- Caps the rear end of one stator tooth, guides its winding and carries a circuit board.
- Datum: stack end face, shaft axis, tooth upright, seen from behind.
- Tooth: 2.5 mm wide, shoe back at 10.4 mm radius, slot floor at 15.9 mm. Two 0.2 mm film liners stand 0.4 mm proud along its flanks.
- Coil: wire 0.88 mm over enamel; end turns rise 4.7 mm. Its leads rise 1.9 mm right at 16.1 mm height above the axis, and 2.9 mm left at 15.9 mm.
- Board: underside 5.6 mm off the stack, 1.2 mm thick, with a 1.2 mm locating hole at 16.3 mm radius. Leads end 0.6 mm above it and are soldered.
- Room: rotor radius 9.2 mm, housing radius 17.5 mm, 30° for each tooth.
- Winding tension, varnish baking, 125 °C in service.
- 72,000 a year.

Soldered leads, baked varnish and a 125 °C winding rule out ordinary nylon, so this is PPS with 40% glass, moulded in a two-plate tool.

A saddle with a 1.25 mm radius bridges the tooth, so the wire turns without meeting the iron's edge. It is 1.85 mm high, which brings its crown just under the first layer of wire. An inner cheek 3 mm high keeps turns off the rotor. A 0.4 mm recess drops over the liners' ends, which locate the piece until the coil traps it.

The outer wall is 5.6 mm high and so carries the board 0.85 mm clear of the end turns. It is 8 mm wide, leaving about 0.4 mm to the next tooth's wall, and its back is at 17.3 mm radius, 0.2 mm inside the housing.

Two slots 0.8 mm wide at the foot pinch the enamelled leads upright. Draft opens them to 0.91 mm at the top, so they grip only over the lower 4 mm. A 1 mm peg stands 2.2 mm tall, 0.4 mm above the lead tips, so the pegs find the board first and line up its holes.

The part in CadQuery (millimetres):

```python
"""Rear insulator. Its wall carries the connection board on a peg, and holds both leads upright in slots."""

import math
import cadquery as cq

LEAD = 0.3
STATOR_BORE = 19
SLOTS, TOOTH_W, SLOT_MOUTH = 12, 2.5, 1.3
HALF_SLOT = 180 / SLOTS
SHOE_TIP = 10
SHOE_BACK = 10.4
SLOT_FLOOR = 15.9
LINER_T, LINER_OVER, LINER_SHOE = 0.2, 0.4, 1.2
WIRE_PITCH = 0.89
TURNS = (6, 4, 1)
LAYERS = [TOOTH_W / 2 + LINER_T + WIRE_PITCH * (0.5 + k * math.cos(math.radians(30))) for k in range(len(TURNS))]
OUTER_TURN = SLOT_FLOOR - LINER_T - WIRE_PITCH / 2
JOG_R = 1.6
JOG_ANGLE = 42
FINISH_JOG = 130
SADDLE_H, CHEEK_TO, CHEEK_W, CHEEK_H = LINER_OVER + LINER_T + TOOTH_W / 2, 10.35, 3.4, 3
WALL_FROM = 15.72
WALL_R = 17.3
WALL_W = 8
REAR_WALL_H = 5.6
LEAD_SLOT = 0.8
PEG_D = 1
PEG_L = 2.2
PEG_R = 16.3
DRAFT = 1

SHOE = (SHOE_TIP * math.tan(math.radians(HALF_SLOT)) - SLOT_MOUTH / 2 / math.cos(math.radians(HALF_SLOT)), SHOE_TIP)
SHOE_SLOPE = math.atan2(SHOE_BACK - SHOE_TIP, SHOE[0] - TOOTH_W / 2)


def liner_line():
    """The liner's channel on the tooth's right flank, from the shoe to the slot's floor."""
    tip = (TOOTH_W / 2 + LINER_SHOE * math.cos(SHOE_SLOPE), SHOE_BACK - LINER_SHOE * math.sin(SHOE_SLOPE))
    return [tip, (TOOTH_W / 2, SHOE_BACK), (TOOTH_W / 2, SLOT_FLOOR)]


def coil_legs():
    """Where the wire lies beside the tooth on +y, seen from the front, leg by leg: up the left flank and down the right one."""
    first = [OUTER_TURN - k * WIRE_PITCH for k in range(TURNS[0])]
    second = [OUTER_TURN - (k + 0.5) * WIRE_PITCH for k in range(TURNS[1])][::-1]
    return [(s * LAYERS[n], y) for n, layer in enumerate((first, second, first[:TURNS[2]])) for y in layer for s in (-1, 1)]


JOG = 2 * JOG_R * (1 - math.cos(math.radians(JOG_ANGLE)))
JOGS = (90, FINISH_JOG)  # the ways that start and finish step


def end_insulator(wall_h):
    """Saddle, inner cheek and outer wall for one end of a segment; the ends of the two liners locate it."""
    spring = SADDLE_H - TOOTH_W / 2
    saddle = (
        cq.Workplane("XZ", origin=(0, CHEEK_TO - 0.3, 0))
        .moveTo(-TOOTH_W / 2, 0)
        .lineTo(TOOTH_W / 2, 0)
        .lineTo(TOOTH_W / 2, spring)
        .threePointArc((0, SADDLE_H), (-TOOTH_W / 2, spring))
        .close()
        .extrude(CHEEK_TO - WALL_FROM - 0.6)
    )
    cheek = (
        cq.Workplane("XY")
        .moveTo(0, (STATOR_BORE / 2 + CHEEK_TO) / 2)
        .rect(CHEEK_W, CHEEK_TO - STATOR_BORE / 2)
        .extrude(CHEEK_H, taper=0.55 * DRAFT)
    )
    wall_side = math.sqrt(WALL_R**2 - (WALL_W / 2) ** 2)
    wall = (
        cq.Workplane("XY")
        .moveTo(-WALL_W / 2, WALL_FROM)
        .lineTo(WALL_W / 2, WALL_FROM)
        .lineTo(WALL_W / 2, wall_side)
        .threePointArc((0, WALL_R), (-WALL_W / 2, wall_side))
        .close()
        .extrude(wall_h, taper=0.55 * DRAFT)
    )
    line = liner_line()
    liner = (
        cq.Workplane("XY")
        .polyline([*line, (WALL_W, SLOT_FLOOR), (WALL_W, line[0][1])])
        .close()
        .extrude(LINER_OVER)
    )
    return saddle.union(cheek).union(wall).cut(liner).cut(liner.mirror("YZ"))


insulator = end_insulator(REAR_WALL_H)

legs = coil_legs()
for (x, y), way in zip((legs[0], legs[-1]), JOGS):
    # seen from behind, so x and the step are mirrored
    lead_slot = (
        cq.Workplane("XY")
        .moveTo(-x, y)
        .slot2D(2 * JOG + LEAD_SLOT, LEAD_SLOT, 180 - way)
        .extrude(REAR_WALL_H, taper=-0.55 * DRAFT)
    )
    insulator = insulator.cut(lead_slot)

peg = (
    cq.Workplane("XY", origin=(0, PEG_R, REAR_WALL_H))
    .circle(PEG_D / 2)
    .extrude(PEG_L)
    .faces(">Z")
    .edges()
    .chamfer(LEAD)
)

result = insulator.union(peg)
```
